- A stereo depth camera looks forward through a robot's chest. This part closes the opening in front of it, hides the camera and lets it see.
- Datum: the middle of the camera's front face. Its four 9 mm lenses and projectors lie 10 and 26 mm to either side. It works in infrared.
- The opening is centred on the camera: 74 mm wide, 20 mm high, corners of 9.5 mm radius. Its rim is of printed nylon, painted. It starts 6 mm ahead of the camera and is about 5 mm deep at the top and 9 mm at the bottom.
- No screws may show, and the view must not be distorted.
- Indoors; wiped clean, with an occasional knock from a tote.
- 20 a year.

An undistorted view settles the form: a flat pane square to the camera. A pane that followed the chest's curve would bend the rays of each lens differently.

It is cut by laser from 2 mm cast acrylic with a smoke tint that passes the camera's infrared. The sheet brings its optical faces with it, so nothing needs polishing.

The pane measures 73.4 × 19.4 mm with 9.2 mm corners. That leaves 0.3 mm all round for adhesive, and the rim holds it by its edge without screws. Its back lies 7 mm ahead of the camera, and its front about 2 mm below the chest's surface at the top and 6 mm at the bottom, out of the way of a flat tote wall. The outermost lens ends 30.5 mm from the middle, 6 mm inside the pane's edge.

With a gap of only 0.05 mm all round, the pane could jam in its rim. The print can leave the opening 0.3 mm narrow, paint takes another 0.1 mm, and the laser can leave the pane 0.1 mm wide: 0.5 mm in all, where that gap would leave 0.1 mm. The 0.3 mm all round leaves 0.6 mm, and so at the worst still 0.05 mm all round for adhesive. The adhesive is a gap-filling one.

CAD program (CadQuery, mm):

```python
"""Chest window, drawn where it sits in the robot: z up, the chest facing -y.

The middle of the camera's front face is at (0, -109, 1321).
"""

import cadquery as cq

GLUE_GAP = 0.3  # all round the pane; print, paint and laser cut can take 0.25 of it
CHEST_WINDOW = (37, 1311, 1331)
PANE, PANE_Y = 2, -118  # the sheet's thickness, and the y of the pane's front

half, low, high = CHEST_WINDOW

glass = (
    cq.Workplane("XY", origin=(0, PANE_Y + PANE / 2, (low + high) / 2))
    .box(2 * (half - GLUE_GAP), PANE, high - low - 2 * GLUE_GAP)
    .edges("|Y")
    .fillet((high - low) / 2 - GLUE_GAP - 0.5)
)

result = glass
```
